We need the rear corner post of a welded cabinet frame, one on the left and one on the right. Ideally one piece serves both.

Heights are from the top face of the base rail it stands on. The frame's top is at 734 mm. A top rail and a side rail meet it there, flush with the top, and a skid rail meets its rear face with its centre at 76 mm. All these rails are 40 mm square, and faces must be flush. A lower cross rail and the rear panel are welded to its inner face.

The cabinet's side panel is held to the outer face by one M6 screw, at 88 mm height and 3 mm behind the post's centreline. The screw is driven from outside, and nobody can reach inside afterwards.

Allow 800 N straight down. It is a dry workshop with ink splashes. We need 80 a year.

The rails settle the outside: 40 mm square, sawn to 734 mm, so every face runs through flush. I take S235 tube with a 2 mm wall, which welds to the rails without fuss and is powder-coated with the frame.

Strength doesn't decide the wall. At the screw's height, where holes weaken it most, 800 N on about 254 mm² is 3.1 MPa.

A 2 mm wall is too thin for a sound M6 thread and the inside is closed, so the panel screw gets a rivet nut in a 9 mm hole. That hole lies 3 mm off the centreline, so a left post turned round would have it 3 mm off on the wrong side. I drill straight through both side walls instead. The same piece then fits left and right, and the nut goes into whichever wall faces out. One saw length and one drill jig cover all 80.

The model, in CadQuery:

```python
"""Rear upright."""

import cadquery as cq

DEPTH = 410
SKIN = 2
CABINET_SCREWS = [(391, 100), (391, 206)]
TUBE, TUBE_R = 40, 5
REAR_Y = DEPTH - SKIN - TUBE / 2
BASE_Z = 98
TOP_Z = 832
FRAME_TOP = TOP_Z + TUBE / 2
RIVET_NUT_D = 9
UPRIGHT = (True, True, False)


def square_tube(start, end, wall):
    bore = TUBE - 2 * wall
    outer = cq.Workplane("XY", origin=(0, 0, start)).box(TUBE, TUBE, end - start, centered=UPRIGHT).edges("|Z").fillet(TUBE_R)
    inner = cq.Workplane("XY", origin=(0, 0, start)).box(bore, bore, end - start, centered=UPRIGHT).edges("|Z").fillet(TUBE_R - wall)
    return outer.cut(inner)


def side_holes(spots):
    """Holes for rivet nuts through both side walls of a tube, so that it serves left and right."""
    return cq.Workplane("YZ", origin=(-TUBE / 2, 0, 0)).pushPoints(spots).circle(RIVET_NUT_D / 2).extrude(TUBE)


y, z = CABINET_SCREWS[1]
upright = square_tube(0, FRAME_TOP - BASE_Z - TUBE / 2, 2)
upright = upright.cut(side_holes([(y - REAR_Y, z - BASE_Z - TUBE / 2)]))

result = upright
```
